In the middle of a pool robot's roof, this cover lets the pump's jet out, keeps fingers away from the impeller and holds both lids shut. It comes off for clearing the impeller.

Origin mid-robot, x across, z up; sizes in mm.

- Roof: sphere of radius 730, crown at z = 259. Side roofs, 2.5 thick, begin at x = ±54; lids begin at y = ±43.7.
- Each side roof has a notch of radius 9 round x = ±61.5. The right one takes the cable; the left one must be closed.
- Pump shroud below: bore 61.6, top at z = 240.
- Screw post at x = −55, top at z = 246.8, for a 4.2 screw.
- Lid latches: 22 wide, top at z = 242.7, reaching in to y = ±39.5; 50 N upward each.
- A valley in each lid, ±44 wide with its floor at z = 245.5, runs on into the cover.
- 17 m³/h upward; a 12 mm test finger must not enter.
- Sun and chlorine; 30,000 a year.

Sun decides the material: ASA keeps its colour and toughness outdoors. The cover is a 2.5 mm injection-moulded shell that follows the roof's sphere.

For quick access, two tongues hook 5 mm under the right side roof, and one screw holds the left edge. The screw sits in a round tab that also fills the spare cable notch.

The grille has three rings of six slots between webs of about 2 mm. About 2,000 mm² is open, so 17 m³/h leaves at roughly 2.4 m/s. The widest slots measure about 11 mm radially, which stops the 12 mm finger. A short duct under the grille ends 0.2 mm above the shroud, so that little of the jet spills back under the roof.

The valleys dip to z = 245.5. Their undersides, at 243, are the ledges that the latches reach under, with 0.3 mm of play.

The part in CadQuery (millimetres):

```python
"""Top cover. Hooked in on the right and screwed on the left: one screw opens the way to the impeller."""

from math import radians, tan
import cadquery as cq

SHELL = 2.5  # wall of covers
DRAFT = 1
DEEP = 0.6  # draft of deep cores
CLEAR = 4.5
TOP_Z, CROWN_R = 259, 730
ROOF_Y, SEAM_X = 43.5, 54
CABLE_X, NOTCH_R = 61.5, 9
COVER_SCREW_X = -55
VALLEY_X, VALLEY_Z = 44, 245.5  # floor of the valley that runs over the lids and the top cover
SHROUD_R, SHROUD_Z = 30.5, (214, 240)
Z_AXIS = (0, 0, 0), (0, 0, 1)


def taper(height, draft=DRAFT):
    return abs(height) * tan(radians(draft))


def post(d, z0, z1, u=0.0, v=0.0, draft=DRAFT):
    """A round boss or core pin, d across at z0."""
    height = abs(z1 - z0)
    cone = cq.Solid.makeCone(d / 2, d / 2 - taper(height, draft), height, cq.Vector(u, v, z0), cq.Vector(0, 0, z1 - z0))
    return cq.Workplane(obj=cone)


def turned(corners):
    """A section of (radius, z) corners, revolved."""
    return cq.Workplane("XZ").polyline(corners).close().revolve(360, (0, 0), (0, 1))


def crown(inset=0.0):
    """The sphere that the roof is a part of."""
    return cq.Workplane("XZ", origin=(0, 0, TOP_Z - CROWN_R)).sphere(CROWN_R - inset)


def valleys(inset=0.0):
    """The ends of the lids' valleys in the top cover; they bend round the outlet."""
    rise = 16
    sections = []
    for x, y, z in ((VALLEY_X, 35, VALLEY_Z), (VALLEY_X + rise, 29, VALLEY_Z + rise)):
        u, v, r = x - inset * 0.5, -y - inset * 0.5, 8 - inset * 0.5
        sections.append(
            cq.Workplane("XY", origin=(0, 0, z + inset))
            .moveTo(-u, -70)
            .lineTo(u, -70)
            .lineTo(u, v - r)
            .tangentArcPoint((u - r, v), relative=False)
            .lineTo(-u + r, v)
            .tangentArcPoint((-u, v - r), relative=False)
            .close()
            .val()
        )
    dip = cq.Workplane(obj=cq.Solid.makeLoft(sections, True))
    return dip.union(dip.rotate(*Z_AXIS, 180)).cut(turned([(0, 230), (46 + inset, 230), (33 + inset, 263), (0, 270)]))


def grille_slots(web=2.3):
    def wedge(inset):
        half = (60 - 2 * inset) * tan(radians(30))
        return [(2 * inset, 0), (60, -half), (60, half)]

    sector = (
        cq.Workplane("XY", origin=(0, 0, 251))
        .polyline(wedge(web / 2))
        .close()
        .workplane(offset=12)
        .polyline(wedge(web / 2 - taper(12, 2)))
        .close()
        .loft(ruled=True)
        .rotate(*Z_AXIS, 30)
    )
    flare = taper(10, 2)
    slots = []
    for r0, r1, start in ((7, 17.8, 30), (19.8, 23.8, 0), (25.8, 29.9, 30)):
        slot = turned([(r0, 252), (r1, 252), (r1 + flare, 262), (r0 - flare, 262)]).intersect(sector)
        slots += [slot.rotate(*Z_AXIS, start + 60 * k).val() for k in range(6)]
    return cq.Workplane("XY").newObject(slots)


COVER_SCREW_Z = 249  # under the screw's head
TONGUE_Y, TONGUE_Z = 22, 253.5

plan = cq.Workplane("XY", origin=(0, 0, 240)).rect(2 * (SEAM_X - 0.2), 2 * ROOF_Y).extrude(22, taper=DEEP)

tab_x, tab_d = -50, 2 * (NOTCH_R - 0.3)
tab_length = CABLE_X + tab_x + tab_d
tab = (
    cq.Workplane("XY", origin=((tab_x - CABLE_X) / 2, 0, 252))
    .slot2D(tab_length, tab_d)
    .workplane(offset=10)
    .slot2D(tab_length - 2 * taper(10), tab_d - 2 * taper(10))
    .loft(ruled=True)
)

cavity = (
    cq.Workplane("XY", origin=(0, 0, 230))
    .rect(160, 100)
    .extrude(32)
    .intersect(crown(SHELL))
    .cut(valleys(-SHELL))
)

cover = plan.union(tab).intersect(crown()).cut(valleys()).cut(cavity)

# outlet duct
cover = cover.union(
    turned([(SHROUD_R + 0.1, SHROUD_Z[1] + 0.2), (SHROUD_R + 2, SHROUD_Z[1] + 0.2), (SHROUD_R + 2.2, 257), (SHROUD_R - 0.1, 257)])
)

for y in (-TONGUE_Y, TONGUE_Y):  # tongues under the right side wall
    cover = cover.union(
        cq.Workplane("XZ", origin=(0, y, 0))
        .polyline([
            (SEAM_X - 3, TONGUE_Z + 2),
            (SEAM_X - 2.9, TONGUE_Z - 2.2),
            (SEAM_X + 4.9, TONGUE_Z - 2.2),
            (SEAM_X + 5, TONGUE_Z),
            (SEAM_X - 0.4, TONGUE_Z),
            (SEAM_X - 0.5, TONGUE_Z + 2),
        ])
        .close()
        .extrude(5, both=True)
    )

cover = (
    cover.union(post(12.4, 255.3, COVER_SCREW_Z - 2.2, COVER_SCREW_X))
    .cut(post(8.4, COVER_SCREW_Z, 262, COVER_SCREW_X, draft=-DRAFT))
    .cut(cq.Workplane("XY", origin=(COVER_SCREW_X, 0, 245)).circle(CLEAR / 2).extrude(5))
    .cut(grille_slots())
)

result = cover
```
